Design the fixed friction face of a load brake in a bed actuator. A flat ring of sintered steel, 27.4 to 35.0 mm across, is pressed on it by the load and slides at 111 rpm while the bed is lowered. The worst push is 2,500 N, the worst torque 3.9 N m, and the face carries a film of grease.

The washer lies in an aluminium pocket 35.3 mm across. From the pocket's floor to the steel ring is 1.5 mm. Two pegs stand on the floor, 3 mm thick and 1.2 mm high, on opposite sides at a radius of 12 mm; they must keep the washer from turning. A nut 18.5 mm across turns in the middle. Yearly need: 20,000.

Greased bronze runs well on steel, so the washer is phosphor bronze, stamped from 1.5 mm strip, which fills the space without machining. The steel ring covers π/4 x (35.0² - 27.4²) = 372 mm², so the face sees 2,500 / 372 = 6.7 MPa.

The outside is 35.2 mm, an easy fit in the pocket that still covers the whole ring. The bore is 24 mm and so passes through the pegs' centres: each peg sits in an open half-round notch of 1.6 mm radius. The notches end at a radius of 13.6 mm, just inside the ring's inner edge at 13.7, and leave the friction face whole. The nut has 2.8 mm of room all round.

The notches' corners are rounded by 0.5 mm. Bore, notches and outline come from one stroke of a compound die, and tumbling takes off the burr.

The part in build123d (millimetres):

```python
"""Brake washer."""

from build123d import *

BRAKE_WASHER_D, BRAKE_WASHER_BORE, BRAKE_WASHER_T, PEG_D, PEG_R = 35.2, 24, 1.5, 3, 12


def sharp_corners(sketch):
    """The vertices at which an outline turns."""
    edges = sketch.edges()
    ways = lambda v: [e.tangent_at(k) for e in edges for k in (0, 1) if (e.position_at(k) - Vector(v)).length < 1e-4]
    return [v for v in sketch.vertices() if len(w := ways(v)) == 2 and w[0].cross(w[1]).length > 0.05]


with BuildPart() as washer:
    with BuildSketch() as flat:
        Circle(BRAKE_WASHER_D / 2)
        Circle(BRAKE_WASHER_BORE / 2, mode=Mode.SUBTRACT)
        with PolarLocations(PEG_R, 2):
            Circle(PEG_D / 2 + 0.1, mode=Mode.SUBTRACT)
        fillet(sharp_corners(flat), 0.5)
    extrude(amount=BRAKE_WASHER_T)

result = washer.part
```
